The pendulum of a round wall clock is hung and regulated through a hatch in the case's curved bottom. This is the door for that hatch.

Datum: the clock's centre axis, with z out from the wall and angles from straight down.
- The bottom's outer face has radius 177. The hatch spans ±16° and z 9 to 83; the 9 mm backboard behind it has the same radius.
- Two stock butt hinges lie on the door's end face at +18.5°. Their holes for 2 mm screws are at radius 183.5 and z 15, 31, 63 and 79.
- A turn button beyond the other end has its underside at radius 187.4. Its nose reaches in to about −17°, and its body starts at −19.3°.
- The pendulum's screw swings out to radius 173.
- The surround, radius 182, starts at z 100. Whatever lies outside that radius is seen from below and should look finished.
- Heated room; 300 a year.

The door has to follow a 177 mm radius. Sawn from solid wood it would have short grain at its ends, so I laminate it from ten 1 mm mahogany veneers on a former. Each veneer strains only about 0.5/180 = 0.3%.

It runs from radius 177.4 to 187.4. That leaves 0.4 mm to the bottom, more than 4 mm to the pendulum's screw, and brings the outer face up to the button. It spans ±18.5° and z 6 to 88, so it laps the hatch by nearly 8 mm at each end, 5 mm at the front, and 3 mm over the backboard's edge.

The front edge carries a 3 mm bead, set off by a groove 1.5 mm wide and 1 mm deep. Both lie outside radius 182, where they can be seen. Four 1.4 mm pilot holes, 12 mm deep, take the hinge screws.

The part in CadQuery (millimetres):

```python
"""Bottom door."""

from math import cos, radians, sin
import cadquery as cq

PILOT = 0.7  # pilot hole per diameter of a wood screw


def polar(r, angle, about=(0, 0)):
    return about[0] + r * cos(radians(angle)), about[1] + r * sin(radians(angle))


QUIRK = 1.5
BOTTOM_R = 177
DOOR_T = 10
DOOR_GAP = 0.4
DOOR_FACE = DOOR_GAP + DOOR_T
BOTTOM_HINGES = (-24, 24)
BUTT_K = 3
BUTT_HOLES = [(5, -8), (5, 8)]
DOOR_ANGLE = 18.5
DOOR_Z = 6
DOOR_W = 82
BEAD = 3
BEAD_DEPTH = 1
BEAD_R = BOTTOM_R + DOOR_FACE - BEAD


def sector(plane, inner, outer, start, end):
    middle = (start + end) / 2
    return (
        plane.moveTo(*polar(inner, start))
        .threePointArc(polar(inner, middle), polar(inner, end))
        .lineTo(*polar(outer, end))
        .threePointArc(polar(outer, middle), polar(outer, start))
        .close()
    )


door = (
    sector(
        cq.Workplane("XY", origin=(0, 0, DOOR_Z)),
        BOTTOM_R + DOOR_GAP,
        BOTTOM_R + DOOR_FACE,
        -90 - DOOR_ANGLE,
        -90 + DOOR_ANGLE,
    )
    .extrude(DOOR_W)
    .faces(">Z")
    .edges("<Y")
    .fillet(BEAD / 2)
)

quirk = (
    cq.Workplane("XY", origin=(0, 0, DOOR_Z + DOOR_W))
    .circle(BEAD_R)
    .circle(BEAD_R - QUIRK)
    .extrude(-BEAD_DEPTH)
)

# The hinged end of the door: x outward along the end, normal out of the wood
hinge_end = cq.Plane(
    origin=(*polar(BOTTOM_R + BUTT_K / 2, DOOR_ANGLE - 90), DOOR_Z + DOOR_W / 2),
    xDir=(*polar(1, DOOR_ANGLE - 90), 0),
    normal=(*polar(1, DOOR_ANGLE), 0),
)
pilots = (
    cq.Workplane(hinge_end)
    .pushPoints([(x, hinge + y) for hinge in BOTTOM_HINGES for x, y in BUTT_HOLES])
    .circle(2 * PILOT / 2)
    .extrude(-12)
)

result = door.cut(quirk).cut(pilots)
```
